Two upright steel plates, each 3 mm thick, carry the shafts of a door operator. Each is bolted to the wall through its own flange, and these bolts take the chain's pull. A chain pulls with 2 kN outside one of them and tries to rack the pair. This part ties them together near the wall; each operator has two, so 6,000 are needed a year.

- The plates' inner faces are 135 mm apart.
- One M5 bolt through each plate, 10 mm below the part's top and 20 mm from the wall.
- The nuts are reached from between the plates.
- Stay within 40 mm of the wall and 30 mm of the part's top; midway between the plates within 12 mm of the top, as a large chain wheel turns below.
- Indoors, dry.

A channel does this with one bolt at each end: a flat web as the strut, and two legs that lie against the plates. It is 3 mm DC01 steel, 32 mm wide and 135 mm over the legs. The legs are 24 mm deep. Only the 3 mm web crosses the middle, which keeps it open for the chain wheel.

The blank is turret punched, because the same machine also forms the two dimples in the web. Each is 3 mm deep with a 7 mm hole. They sit 48 mm from the middle, so that their edges end 4 mm before the bends and aren't pulled out of shape.

The 5.5 mm bolt holes are drilled in the legs after bending, which keeps them in line at 10 mm from the top. Powder coat protects the part.

CAD program (CadQuery, mm):

```python
"""Spacer. The origin is the middle of its top, and the wall is the plane y = 20."""

import cadquery as cq

HEAVY = 3
CLEAR = {3: 3.4, 4: 4.5, 5: 5.5, 16: 17}  # holes for screws and glands
SIDE_X = 70.5
SPACER_W = 32
SPACER_LEG = 24
SPACER_DROP = 10
DIMPLE_X, DIMPLE_FLAT, DIMPLE_H, DIMPLE_HOLE = 48, 13, 3, 7  # the dimples stand clear of the bends

outer_x = SIDE_X - HEAVY
inner_x = outer_x - HEAVY
dimple_points = [(-DIMPLE_X, 0), (DIMPLE_X, 0)]

# The bent sheet: the bends have an inner radius of one thickness
inside = (
    cq.Workplane("XY", origin=(0, 0, -SPACER_LEG))
    .box(2 * inner_x, SPACER_W, SPACER_LEG - HEAVY, centered=(True, True, False))
    .edges("|Y and >Z")
    .fillet(HEAVY)
)
spacer = (
    cq.Workplane("XY", origin=(0, 0, -SPACER_LEG))
    .box(2 * outer_x, SPACER_W, SPACER_LEG, centered=(True, True, False))
    .edges("|Y and >Z")
    .fillet(2 * HEAVY)
    .cut(inside)
)

# Dimples, pressed down from the top
cone = cq.Solid.makeCone(DIMPLE_FLAT / 2, DIMPLE_FLAT / 2 + DIMPLE_H, DIMPLE_H)
dimples = (
    cq.Workplane("XY", origin=(0, 0, -DIMPLE_H))
    .pushPoints(dimple_points)
    .eachpoint(lambda loc: cone.moved(loc))
)
spacer = spacer.union(dimples.translate((0, 0, -HEAVY))).cut(dimples)

# Holes through the dimples and through both legs
spacer = (
    spacer.copyWorkplane(cq.Workplane("XY"))
    .pushPoints(dimple_points)
    .hole(DIMPLE_HOLE)
    .copyWorkplane(cq.Workplane("YZ", origin=(outer_x, 0, -SPACER_DROP)))
    .hole(CLEAR[5])
)

result = spacer
```
